Needed: 240 a year of the bracket that carries one side of a robot's tool plate out from a cross beam. The beam's front face is the datum; it is 24 mm high, and two M6 screws come through it at mid-height, 14 mm apart, reaching 10 mm beyond the face. The tool plate lies level, 6 mm above the beam's top, on a 6 mm spacer, 24 mm across, that stands on the bracket round the knob's stud. An M8 knob clamps it 149 mm in front of the face, and its stud ends 14 mm below the beam's top. At worst, when the road shakes the robot with 0.5 g, tools and plate press down with 240 N at 175 mm. The front edge of the plate is at 174 mm, and nothing may stand out beyond it, because tools hang there.

This is a short cantilever, and the joint at the beam matters more than the bar. The load gives 240 × 0.175 = 42 N m there. The screws sit 12 mm above the lower edge, so each is pulled with about 42 / 0.012 / 2 = 1.8 kN, which M6 takes easily in 10 mm of aluminium thread.

The bracket is a plain 28 × 24 mm bar in aluminium 6061-T6. That is no usual stock size, so it is milled from 30 × 25 mm bar, then drilled and tapped in a jig. The end at the beam is milled square too: a saw cut 0.2 mm out over the 24 mm height would put the bar 0.2 × 149 / 24 = 1.2 mm out at the knob. Its 24 mm height matches the beam, and the 28 mm width leaves 4 mm of metal outside the M6 threads. In bending it sees 42,000 / 2,690 = 16 MPa.

At 169 mm it ends 5 mm behind the plate's front edge. The M8 thread is 16 mm deep, 2 mm more than the stud uses, so the knob clamps the plate before it bottoms.

The model, in FreeCAD:

```python
"""Rack arm."""

import FreeCAD as App
import Part
from FreeCAD import Vector

PITCH = {3: 0.5, 4: 0.7, 5: 0.8, 6: 1, 8: 1.25, 10: 1.5}
RACK_ARM = (28, 24)
RACK_ARM_END = -465
RACK_KNOB_Y = -445
RACK_ARM_SCREWS = 7
BEAM = (600, 20, 24)
BEAM_BACK = -276
Y = Vector(0, 1, 0)
Z = Vector(0, 0, 1)


def both(value):
    return -value, value


def tapped(at, way, m, depth):
    thread = Part.makeCylinder(m / 2, depth, Vector(at), way)
    core = Part.makeCylinder((m - PITCH[m]) / 2, depth + 2 * PITCH[m], Vector(at), way)
    return [thread, core]


def rack_arm_holes():
    holes = []
    for x in both(RACK_ARM_SCREWS):
        holes += tapped((x, 0, 0), -Y, 6, 14)
    holes += tapped((0, RACK_KNOB_Y - RACK_ARM_END - length, RACK_ARM[1] / 2), -Z, 8, 16)
    return holes


length = BEAM_BACK - BEAM[1] - RACK_ARM_END
arm = Part.makeBox(RACK_ARM[0], length, RACK_ARM[1], Vector(-RACK_ARM[0] / 2, -length, -RACK_ARM[1] / 2))
for hole in rack_arm_holes():
    arm = arm.cut(hole)

result = arm
Part.show(result)
```
